- Casing section of a submerged pump. Three stack on each other at a pitch of 40.5 mm, so 30,000 a year. Heights count from the lower joint.
- Under the lowest: a cup, 84 mm outside, its rim bored to 82 mm, 4 mm deep. On the highest: a shell with a flat shoulder and an 81.96 mm spigot that reaches 4.5 mm down.
- Sideways shift at a joint: 0.02 mm at most.
- The lower two hold a 70 mm impeller, at 14 to 23.5 mm. Its inlet tube, 39 mm outside, reaches -5 mm. A loose sealing ring, 46 mm outside, lies round it from -3.5 mm up, under a fixed 62 mm cap.
- Under the upper two: fixed vanes from -4.5 mm down.
- Two straps, 42 mm from the axis, squeeze the stack with 2,000 N. Pressure reaches 1.6 bar.
- Coolant at 0 to 80 °C with 2 mm chips.

Since the sections stack on themselves, each needs a socket above and a matching spigot below. I draw a 1 mm cup of 304 and step its foot inward, so the outside stays within 84 mm for the straps.

Drawing alone cannot hold 0.02 mm. The foot is therefore pressed to 82.3 mm and turned to 81.96 mm, which leaves a wall of 0.83 mm. The rim is bored to 82 mm. The same turning cuts a flat shoulder, and the next rim stops on it metal to metal, which fixes the pitch.

A straight rim would miss the 0.02 mm: 84 mm less two walls of 1 mm is already 82 mm, so the boring tool would have no stock and the socket would stay as the press left it. The top 5 mm of the rim is therefore pressed in to 83.7 mm outside, 81.7 mm inside. That gives 0.15 mm a side to bore and leaves a rim of 0.85 mm. Bored no wider than 82 mm, round a spigot no smaller than 81.96 mm, the joint shifts (82 - 81.96) / 2 = 0.02 mm at most.

The next spigot reaches 4.5 mm down, past the 4 mm of boring, but its pressed corner has rounded in to 80.3 mm there and clears the 81.7 mm below.

The floor's hole is 40.5 mm. It clears the impeller's tube by 0.75 mm all round and still supports the sealing ring over 2.75 mm. The floor is flat on both sides, so vanes can be welded beneath it.

Pressure asks little: 0.16 N/mm² x 41 mm / 0.5 mm = 13 MPa where the shoulder thins the wall. One shape, and so one set of tools, serves all three places.

CAD program (FreeCAD, mm):

```python
"""Chamber."""

import math

import FreeCAD as App
import Part
from FreeCAD import Vector

FIT = 0.04
STACK_D = 84
STAGE = 40.5
SHEET = 1
STEP_D = 82.3
STEP_H = 4.5
FLOOR_HOLE = 40.5
SEAM_D = 82
SEAM_DEEP = 4
SEAM_EDGE = 0.2
RIM_D = 83.7
RIM_H = 5


def turned(*outline):
    """A body of revolution from its (radius, height) corners."""
    points = [Vector(r, 0, z) for r, z in outline]
    face = Part.Face(Part.makePolygon(points + points[:1]))
    return face.revolve(Vector(0, 0, 0), Vector(0, 0, 1), 360)


def ring(outside, bore, height):
    return Part.makeCylinder(outside / 2, height).cut(Part.makeCylinder(bore / 2, height))


def sheet_side(path, offset):
    """The edges of one side of a sheet, at an offset from its middle line."""
    def across(direction):
        return Vector(-direction.z, 0, direction.x) * offset

    points = [Vector(p[0], 0, p[1]) for p in path]
    edges = []
    start = points[0] + across((points[1] - points[0]).normalize())
    for i in range(1, len(points) - 1):
        corner, radius = points[i], path[i][2]
        before = (corner - points[i - 1]).normalize()
        after = (points[i + 1] - corner).normalize()
        half = before.getAngle(after) / 2
        reach = radius * math.tan(half)
        inward = (after - before).normalize()

        bend_start = corner - before * reach + across(before)
        bend_middle = corner + inward * (radius / math.cos(half) - radius) + across((before + after).normalize())
        bend_end = corner + after * reach + across(after)
        edges.append(Part.makeLine(start, bend_start))
        edges.append(Part.Arc(bend_start, bend_middle, bend_end).toShape())
        start = bend_end
    edges.append(Part.makeLine(start, points[-1] + across((points[-1] - points[-2]).normalize())))
    return edges


def drawn(path, t=SHEET):
    """A round pressing from the middle line of its sheet: (radius, height, bend radius)."""
    left = sheet_side(path, t / 2)
    right = sheet_side(path, -t / 2)
    first = Part.makeLine(right[0].Vertexes[0].Point, left[0].Vertexes[0].Point)
    last = Part.makeLine(left[-1].Vertexes[-1].Point, right[-1].Vertexes[-1].Point)
    profile = Part.Face(Part.Wire([*left, last, *reversed(right), first]))
    return profile.revolve(Vector(0, 0, 0), Vector(0, 0, 1), 360)


MID = SHEET / 2
WALL_R = STACK_D / 2 - MID
STEP_R = STEP_D / 2 - MID
RIM_R = RIM_D / 2 - MID
FOOT = [(FLOOR_HOLE / 2, MID - STEP_H), (STEP_R, MID - STEP_H, 2), (STEP_R, -0.3, 1), (WALL_R, 0.5, 1)]
# the rim is pressed in, which leaves stock to bore
CHAMBER = [*FOOT, (WALL_R, STAGE - RIM_H - 1, 2), (RIM_R, STAGE - RIM_H, 2), (RIM_R, STAGE)]


def rim_bore(top):
    """The room that is bored in a rim for the next spigot."""
    r = SEAM_D / 2
    return turned((0, top), (r + SEAM_EDGE, top), (r, top - SEAM_EDGE), (r, top - SEAM_DEEP), (r - 1, top - SEAM_DEEP - 1), (0, top - SEAM_DEEP - 1))


path = CHAMBER

chamber = drawn(path)
# spigot and shoulder
chamber = chamber.cut(ring(STACK_D + 2, SEAM_D - FIT, STEP_H).translated(Vector(0, 0, -STEP_H)))
chamber = chamber.cut(rim_bore(path[-1][1]))

result = chamber
Part.show(result)
```
